A robot's screen arm, 36 mm wide and 32 high, leaves the formed cover through a window 62 mm wide and 40 high with 7 mm corners, centred on the arm. Behind it runs a toothed belt that no finger may reach, so the space around the arm must be filled. Forward from the arm's root face, the middle of the cover's sloping outer face is at about 70 mm at the window's bottom and 48.5 mm at its top; toward the window's sides it curves back by 7 to 8 mm. The arm's right side has an M4 thread 36 mm from the root and 6 mm above the arm's axis. Two finished 4 mm leads must pass, 24.5 mm to each side and 7 mm below the axis. The cover may shift by 1 mm. Twenty a year, indoors.

The front must follow a sloping, curved cover while the inside is a rectangular hole, and only 20 are needed, so I print it in ABS. It stands on its flat back, in 0.12 mm layers that keep the steps on the slope small.

Outside it is 59 x 37 mm, 1.5 mm clear of the window all round: the cover can shift, and a finger cannot enter. Inside it has 0.2 mm of play on the arm, with a chamfer at the back to start it. The back lies 28 mm ahead of the root, and the front is cut to the cover's own surface, so it ends flush.

The lead notches are 5 mm high and open to the sides, so leads with plugs on are laid in, not threaded. One M4 screw holds the sleeve from the right through 8 mm of plastic, with its head sunk in a 9 mm recess.

The part in build123d (millimetres):

```python
"""Arm sleeve. It shuts the window, flush with the shell, and so keeps fingers from the belt; the monitor's leads are laid into its notches.

X is forward, Y to the left and Z up, from the robot's origin on the floor: the arm's root face lies at X = -236, its axis at Y = 0 and Z = 857."""

import functools
import math
from build123d import *

MIN = (Align.CENTER, Align.CENTER, Align.MIN)
MAX = (Align.CENTER, Align.CENTER, Align.MAX)
SIDES = (-1, 1)


def cos(degrees):
    return math.cos(math.radians(degrees))


def tan(degrees):
    return math.tan(math.radians(degrees))


CLEAR = {3: 3.4, 4: 4.5, 5: 5.5, 6: 6.6, 8: 9}
SINK = {4: 9, 6: 13.5, 8: 18}  # room for a screw's head; here a flat-bottomed recess for an M4 button head, ISO 7380
LEAD_D = 4
SHELL_T = 4
BACK_X, BACK_LEAN, BACK_VEE = -336, 3, 8  # the back is two flat faces that meet in a ridge
SHELL_ROWS = (  # z, half width, half width of the back, x of the crease, width of its facet, x of the nose
    (222, 183, 159, 72, 14, 173),
    (280, 183, 154, 76, 14, 178),
    (337, 172, 145, 29, 13, 119),
    (394, 161, 136, -14, 12, 68),
    (451, 149, 127, -50, 10, 24),
    (508, 137, 119, -80, 8, -13),
    (565, 124, 111, -105, 6, -45),
    (622, 111, 102, -125, 5, -72),
    (678, 98, 91, -142, 4, -96),
    (735, 84, 79, -159, 4, -119),
    (792, 70, 66, -178, 4, -144),
    (849, 56, 52, -199, 4, -172),
    (905, 41, 37, -223, 4, -204),
    (962, 25, 21, -251, 4, -240),
    (1019, 9, 5, -281, 4, -272),  # the run of the faces beyond the top
)
SHELL_LOW, SKIRT_Z, SHELL_TOP = SHELL_ROWS[0][0], SHELL_ROWS[1][0], SHELL_ROWS[-2][0]
SKIRT_BLEND, FACET_R = 8, 8  # half the height of the round between skirt and sweep; the rounds of the creases
SHELL_WASTE = (25, 10)  # formed on below, and at the other edges, and cut off
SEAM_LAP = 40
SEAM_GAP = 0.6
SEAM_DRAFT = 1.5
SEAM_LEAD = 4
SEAM_STEP = SHELL_T + SEAM_GAP + (SEAM_LAP + SEAM_LEAD) * tan(SEAM_DRAFT)
FRONT_ROWS = tuple((z, half - SEAM_STEP, half - SEAM_STEP, crease + SEAM_LEAD, facet - SEAM_LEAD / 2, nose, SEAM_DRAFT) for z, half, _, crease, facet, nose in SHELL_ROWS)
ARM_WINDOW, TRIM_R = (62, 40), 7
SLEEVE_BACK, SLEEVE_GAP, SLEEVE_PLAY, SLEEVE_SCREW, SLEEVE_GRIP, LEAD_Z = -208, 1.5, 0.2, (-200, 863), 8, 850  # a sleeve on the arm fills the window
PIVOT_X = -141
PIVOT_Z = 857
ARM_W = 36
ARM_H = 32


def seat(point, way, x=None):
    """The place of a part whose +Z points along way."""
    return Location(Plane(point, x_dir=x, z_dir=way))


def beside(points, shift, radii, closed=False):
    """The edges of a path that runs shift to the left of a polyline whose corners are rounded by radii."""
    points, spots = [Vector(p) for p in points], []
    for k, point in enumerate(points):
        a, b = (point - points[k - 1]).normalized(), (points[(k + 1) % len(points)] - point).normalized()
        if not closed and k in (0, len(points) - 1):
            way = b if k == 0 else a
            spots.append([point + Vector(-way.Y, way.X) * shift])
            continue
        turn, inward = math.degrees(math.atan2(a.cross(b).Z, a.dot(b))), (b - a).normalized()
        hand = math.copysign(1, turn)
        radius = max(radii[k] - hand * shift, 1)
        centre = point + inward * ((hand * shift + radius) / cos(turn / 2))
        spots.append([centre + Vector(a.Y, -a.X) * hand * radius, centre - inward * radius, centre + Vector(b.Y, -b.X) * hand * radius])
    lines = [Edge.make_line(a[-1], b[0]) for a, b in zip(spots, spots[1:] + spots[:closed])]
    return lines + [Edge.make_three_point_arc(*spot) for spot in spots if len(spot) == 3], spots[0][0], spots[-1][-1]


def ridge_x(z):
    return BACK_X + (z - SHELL_LOW) * tan(BACK_LEAN)


def shell_corners(z, half, back, crease, facet, nose, draft=0):
    """The left half of a section: ridge, the two ends of the rear facet, the two ends of the front facet, nose."""
    corner = ridge_x(z) + back * tan(BACK_VEE)
    flank = corner + 1.35 * (half - back)
    points = ((ridge_x(z), 0), (corner, back), (flank, half + (crease - flank) * tan(draft)), (crease, half), (crease + 2 * facet, half - facet), (nose, 0))
    return [Vector(x, y, z) for x, y in points]


def shell_rings(rows, wall):
    """Each row's corners, moved in by wall, square to the sloping faces."""
    rings, out = [shell_corners(*row) for row in rows], []
    for k, corners in enumerate(rings):
        rises = [b - a for a, b in zip(rings[max(k - 1, 0)], rings[min(k + 1, len(rings) - 1)])]
        chord = corners[5] - corners[4]
        ways = [b - a for a, b in zip(corners, corners[1:5])] + [chord.rotate(Axis.Z, math.degrees(math.atan2(chord.X, -chord.Y))), Vector(0, -1)]
        inward = [Vector(way.Y, -way.X).normalized() for way in ways]
        moved = []
        for i, (corner, rise) in enumerate(zip(corners, rises)):
            m, n = inward[i - 1], inward[i]
            p, q = (wall * math.hypot(1, normal.dot(rise) / rise.Z) for normal in (m, n))
            moved.append(corner + (Vector(q / n.X, 0) if i in (0, 5) else Vector(p * n.Y - q * m.Y, m.X * q - n.X * p) / m.cross(n).Z))
        out.append(moved)
    return out


def front_section(corners, wall):
    left = [corners[2] - Vector(1, -tan(SEAM_DRAFT)) * 2 * wall, *corners[3:5]]
    right = [Vector(p.X, -p.Y, p.Z) for p in left[::-1]]
    right_edges, left_edges = ([beside(points, 0, [0, FACET_R - wall, 0])[0][k] for k in (0, 2, 1)] for points in (right, left))
    return Wire([*right_edges, Edge.make_line(right[-1], left[0]), *left_edges, Edge.make_three_point_arc(left[-1], corners[5], right[0])])


def between(low, high, z):
    return [p + (q - p) * ((z - p.Z) / (q.Z - p.Z)) for p, q in zip(low, high)]


@functools.cache
def shell_body(rows, section, wall=0):
    """The upright skirt and the sweep above it, with the waste at both ends; with wall, the room inside."""
    skirt, sweep = shell_rings(rows[:2], wall), shell_rings(rows[1:], wall)
    knee = between(*skirt, SKIRT_Z - wall / 3)
    start, sweep[0] = between(*skirt, knee[0].Z - SKIRT_BLEND), between(knee, sweep[1], knee[0].Z + SKIRT_BLEND)
    blend = [[a * (1 - t) ** 2 + b * 2 * t * (1 - t) + c * t ** 2 for a, b, c in zip(start, knee, sweep[0])] for t in (0, 0.5, 1)]
    if wall:  # the room closes before the faces do
        sweep[-1] = between(*sweep[-3:-1], SHELL_TOP + 2 * SHELL_WASTE[1])
    low = Solid.make_loft([section(between(*skirt, SHELL_LOW - SHELL_WASTE[0]), wall), section(start, wall)], ruled=True)
    middle, high = (Solid.make_loft([section(corners, wall) for corners in rings]) for rings in (blend, sweep))
    return low.fuse(middle, high.split(Plane.XY.offset(SHELL_TOP + SHELL_WASTE[1]), Keep.BOTTOM))


def arm_window(inset=0):
    with BuildSketch(mode=Mode.PRIVATE) as window:
        with Locations((0, PIVOT_Z)):
            RectangleRounded(*(size - 2 * inset for size in ARM_WINDOW), TRIM_R - inset)
    return window.sketch


SLEEVE_SEAT = seat((SLEEVE_SCREW[0], -ARM_W / 2 - SLEEVE_PLAY - SLEEVE_GRIP, SLEEVE_SCREW[1]), (0, -1, 0))
WINDOW_Y = (ARM_W + ARM_WINDOW[0]) / 4

with BuildPart() as sleeve:
    with BuildSketch(Plane.YZ.offset(SLEEVE_BACK)):
        add(arm_window(SLEEVE_GAP))
        with Locations((0, PIVOT_Z)):
            Rectangle(ARM_W + 2 * SLEEVE_PLAY, ARM_H + 2 * SLEEVE_PLAY, mode=Mode.SUBTRACT)
        with Locations(*((side * (WINDOW_Y + ARM_W / 2), LEAD_Z) for side in SIDES)):
            SlotCenterToCenter(ARM_W, LEAD_D + 1, mode=Mode.SUBTRACT)
    extrude(amount=PIVOT_X - SLEEVE_BACK)
    chamfer(sleeve.faces().sort_by(Axis.X)[0].inner_wires()[0].edges(), 0.6)
    add(shell_body(FRONT_ROWS, front_section), mode=Mode.INTERSECT)
    with Locations(SLEEVE_SEAT):
        Cylinder(CLEAR[4] / 2, SLEEVE_GRIP, align=MAX, mode=Mode.SUBTRACT)
        Cylinder(SINK[4] / 2, SLEEVE_GRIP, align=MIN, mode=Mode.SUBTRACT)

result = sleeve.part
```
